The longest finger of a posable display hand needs its first segment, 200 a year. Measure from the knuckle's pin: z along the finger, x toward the back of the hand.

- Knuckle: a ball 23 mm across, over which this part slides, 15° to each side and from 15° back to 90° bent.
- Root: an aluminium tang comes out of the ball and ends at z = 20.5 mm. It is 4.6 mm wide and lies between x = −4.6 and −0.6 mm. This part is fixed to it for good.
- Next segment: a 2 mm pin at z = 44.5 mm, turned 3° about the finger. Its tongue carries O-rings that need a 5.0 mm slot; its socket is 13.5 mm thick and 15.3 mm wide. It bends from 0 to 100°.
- The next knuckles stand about 20 mm to either side.
- A ring of 17 mm bore slides on to halfway.
- Load: a brief 20 N at the fingertip, z = 94 mm, toward the back.

The segment joins a metal root to a pinned hinge inside a finger-shaped skin. PA12 printed from powder gives the skin, the ball socket and the deep mortise in one piece.

The socket has a radius of 11.75 mm and clears the ball by 0.25 mm. The mortise follows the tang with 0.15 mm all round for glue. About 9 mm of tang sits in it. The push gives some 1.56 N m at mid-length, so the peak pressure is 6 × 1,560 / (4.6 × 8.75²) = 27 MPa, which PA12 bears briefly.

Just past halfway the finger is 16.4 mm thick, and 16.2 mm wide at the far joint, so the 17 mm ring passes. The root is 16.9 mm wide and clears its neighbours.

The far end is a rounded head with 4.9 mm of nylon on each side of the slot. Slot and pin bore are printed small, at 4.92 and 1.95 mm, then milled and drilled to 5.0 and 2.0 mm: one sets the rings' squeeze, the other grips the pin.

CAD program (FreeCAD, mm):

```python
"""Middle finger base."""

import math
import FreeCAD as App
import Part
from FreeCAD import Vector

GAP = 0.25  # between printed faces that pass each other
END_PLAY = 0.02  # between the tang's end and the mortise's floor
FAR = 150  # reach of a cutter that runs right through

length = 44.5  # from pin to pin
thick, wide = 7.5, 8.1  # half the hinge's thickness and width
bend = 100  # the hinge's range
roll = 3  # the hinge's roll about the digit
ball, root = 11.5, 8.5  # radius of the knuckle, and of its finger's root

HOOD, HOOD_SIDE = 1, 0.7  # a head lies this far under the skin of the back, whose rim is a stop, and of the sides
RIM_ANGLE = 47  # the palm-side rim of a socket, from the segment's axis
NECK = 0.93  # a head's neck, as a share of the head
TONGUE = 4.6
TONGUE_PLAY = 0.2  # each side
SLOT = TONGUE + 2 * TONGUE_PLAY
TONGUE_SUNK = 0.3  # a tongue lies this far under the skin
MOUTH = 0.5  # the lead-in of an edge that a friction ring rides over
PIN_D = 2
PIN_STOCK, SLOT_STOCK = 0.05, 0.08  # a gripping bore and a fork's slot are printed this much small, and then drilled or milled to size
EYE_R = 4.6
EYE_LEAN = 26
TANG, TANG_TOP, TANG_ROUNDS, GLUE_GAP = 4, 20.5, (4, 1), 0.15  # the eye's tang in the finger; rounds at its root and its end


def rad(degrees):
    return math.radians(degrees)


def toward(angle, reach):
    """A point in a segment's side view, at an angle from its axis toward the palm."""
    return -reach * math.sin(rad(angle)), reach * math.cos(rad(angle))


def between(rows, steps):
    """The rows of a loft with smooth steps between them."""
    ends = [[2 * a - b for a, b in zip(rows[0], rows[1])], *rows, [2 * a - b for a, b in zip(rows[-1], rows[-2])]]
    places = [(k, i / steps) for k in range(len(rows) - 1) for i in range(steps)] + [(len(rows) - 2, 1)]
    return [[b + t * (c - a + t * (2 * a - 5 * b + 4 * c - d + t * (3 * (b - c) + d - a))) / 2 for a, b, c, d in zip(*ends[k:k + 4])] for k, t in places]


def oval(z, x0, x1, y0, y1, full=2.1, turn=0, count=16):
    """Points round a section: an ellipse at a fullness of 2, turned about z."""
    turned = App.Rotation(Vector(0, 0, 1), turn)
    centre = Vector((x0 + x1) / 2, (y0 + y1) / 2, z)
    points = []
    for k in range(count):
        t = rad(135 + 360 * k / count - turn)
        size = (abs(math.cos(t)) ** full + abs(math.sin(t)) ** full) ** (-1 / full)
        u, v = size * math.cos(t), size * math.sin(t)
        points.append(turned.multVec(Vector((x1 - x0) / 2 * u, (y1 - y0) / 2 * v, 0)) + centre)
    return points


def lofted(sections):
    wires = []
    for s in sections:
        curve = Part.BSplineCurve()
        curve.interpolate(Points=s, PeriodicFlag=True, Parameters=[float(k) for k in range(len(s) + 1)])
        wires.append(Part.Wire([curve.toShape()]))
    return Part.makeLoft(wires, True, False, False, 8)


def skin(rows, steps=3):
    return lofted([oval(*row) for row in between(rows, steps)])


def side_view(points):
    """A prism along y with this outline in x and z."""
    outline = [Vector(x, -FAR, z) for x, z in points]
    return Part.Face(Part.makePolygon(outline + outline[:1])).extrude(Vector(0, 2 * FAR, 0))


def sector(start, end):
    """All that lies between two angles about the pin."""
    return side_view([(0, 0), *(toward(start + (end - start) * k / 4, 45) for k in range(5))])


def head_body(radius, wide, half=None, start=180):
    """An ellipsoid about the pin, cut off at half to each side."""
    reach = math.asin(half / wide) if half else rad(83)
    x, z = toward(start, radius)
    ellipse = Part.Ellipse(Vector(0, wide, 0), Vector(x, 0, z), Vector(0, 0, 0))
    edge = Part.ArcOfEllipse(ellipse, math.pi / 2 - reach, math.pi / 2 + reach)
    a, b = edge.StartPoint, edge.EndPoint
    sides = Part.makePolygon([b, Vector(0, b.y, 0), Vector(0, a.y, 0), a])
    rim = Part.Wire([edge.toShape(), *sides.Edges])
    return Part.Face(rim).revolve(Vector(0, 0, 0), Vector(0, 1, 0), 360)


def neck():
    """The neck under a head."""
    x, y = NECK * (thick - HOOD), NECK * (wide - HOOD_SIDE)
    ellipse = Part.Ellipse(Vector(0, -y, 0), Vector(-x, 0, 0), Vector(0, 0, 0))
    return Part.Face(Part.Wire([ellipse.toShape()])).extrude(Vector(0, 0, -1.9 * thick))


def with_fork(body, place):
    """A segment's far end: a slotted head, with the skin cut back from it in a V."""
    r, w, slot = thick - HOOD, wide - HOOD_SIDE, (SLOT - SLOT_STOCK) / 2

    b = slot - 0.01
    c = 1.25 * r / 2 - b
    notch = Part.Face(Part.Wire([
        Part.Arc(Vector(0, b, c), Vector(0, 0, c + b), Vector(0, -b, c)).toShape(),
        Part.LineSegment(Vector(0, -b, c), Vector(0, -b, -c)).toShape(),
        Part.Arc(Vector(0, -b, -c), Vector(0, 0, -c - b), Vector(0, b, -c)).toShape(),
        Part.LineSegment(Vector(0, b, -c), Vector(0, b, c)).toShape(),
    ])).extrude(Vector(2 * thick, 0, 0))

    edge = r * math.sqrt(1 - (slot / w) ** 2) - MOUTH
    mouth = Part.Face(Part.makePolygon([
        Vector(1 - edge, 1 - slot, 0), Vector(1 - edge, slot - 1, 0),
        Vector(-edge - 2, slot + 2, 0), Vector(-edge - 2, -slot - 2, 0),
        Vector(1 - edge, 1 - slot, 0),
    ])).revolve(Vector(0, 0, 0), Vector(0, 1, 0), 180)

    matrix = place.toMatrix()
    part = body.cut(sector(-90, RIM_ANGLE + bend).transformed(matrix))
    for shape in (head_body(r, w).cut(mouth), neck()):
        part = part.fuse(shape.transformed(matrix))
    part = part.removeSplitter()
    tongue_room = head_body(thick - TONGUE_SUNK + GAP, wide - TONGUE_SUNK + GAP, slot, start=0)
    pin = Part.makeCylinder((PIN_D - PIN_STOCK) / 2, 4 * w, Vector(0, -2 * w, 0), Vector(0, 1, 0))
    for shape in (tongue_room, notch, pin):
        part = part.cut(shape.transformed(matrix))
    return part


def eye_mortise():
    """The room for a knuckle eye with its tang, with a gap for glue all round."""
    radius, half = EYE_R + GLUE_GAP, TONGUE / 2 + GLUE_GAP
    back, spine, top = toward(EYE_LEAN - 90, radius), TANG - EYE_R + GLUE_GAP, TANG_TOP + GLUE_GAP
    corner = back[1] + (back[0] - spine) / math.tan(rad(EYE_LEAN))
    start, end = Vector(back[0], -half, back[1]), Vector(-radius, -half, 0)
    arc = Part.Arc(start, Vector(0, -half, -radius), end).toShape()
    lines = Part.makePolygon([end, Vector(-radius, -half, top), Vector(spine, -half, top), Vector(spine, -half, corner), start])
    eye = Part.Face(Part.Wire([arc, *lines.Edges])).extrude(Vector(0, 2 * half, 0))

    root_edges = [e for e in eye.Edges if (e.CenterOfMass - Vector(spine, 0, corner)).Length < 0.01]
    eye = eye.makeFillet(TANG_ROUNDS[0] - GLUE_GAP, root_edges)
    end_edges = [e for e in eye.Edges if abs(e.CenterOfMass.y) < 0.01 and abs(e.CenterOfMass.x + EYE_R - TANG / 2) > 1
                 and e.CenterOfMass.z > top - 0.01]
    eye = eye.makeFillet(TANG_ROUNDS[1] + GLUE_GAP, end_edges)
    return eye.cut(Part.makeBox(4 * EYE_R, 4 * EYE_R, 1, Vector(-2 * EYE_R, -2 * EYE_R, TANG_TOP + END_PLAY)))


def row(z, pad, back, wide, full=2.1, turn=0):
    return z, -pad, back, -wide, wide, full, turn


t, w, socket = thick, wide, ball + GAP
rim = math.sqrt(socket ** 2 - (root - 0.5) ** 2)
rows = [row(2, 1.12 * root, 1.03 * root, 1.02 * root, 2.3), row(0.28 * length, 1.05 * root, root, 0.98 * root, 2.15),
        row(0.52 * length, 1.03 * root, 0.46 * (root + t) + 0.3, 0.48 * (root + w), 2.1, roll / 2),
        row(0.77 * length, 0.5 * (root + t), t, w, 2.1, roll), row(length + 1, t, t, w, 2.1, roll)]

part = with_fork(skin(rows), App.Placement(Vector(0, 0, length), App.Rotation(Vector(0, 0, 1), roll)))
part = part.cut(side_view([(20, rim), (-0.45 * root, rim), (-0.6 * root, rim - 2.4), (-20, rim - 5), (-20, -5), (20, -5)]))
# A sphere whose poles lie on x and whose seam lies underneath.
part = part.cut(Part.makeSphere(socket).rotated(Vector(0, 0, 0), Vector(0, 1, 0), 90))
part = part.cut(eye_mortise())

result = part.removeSplitter()
Part.show(result)
```
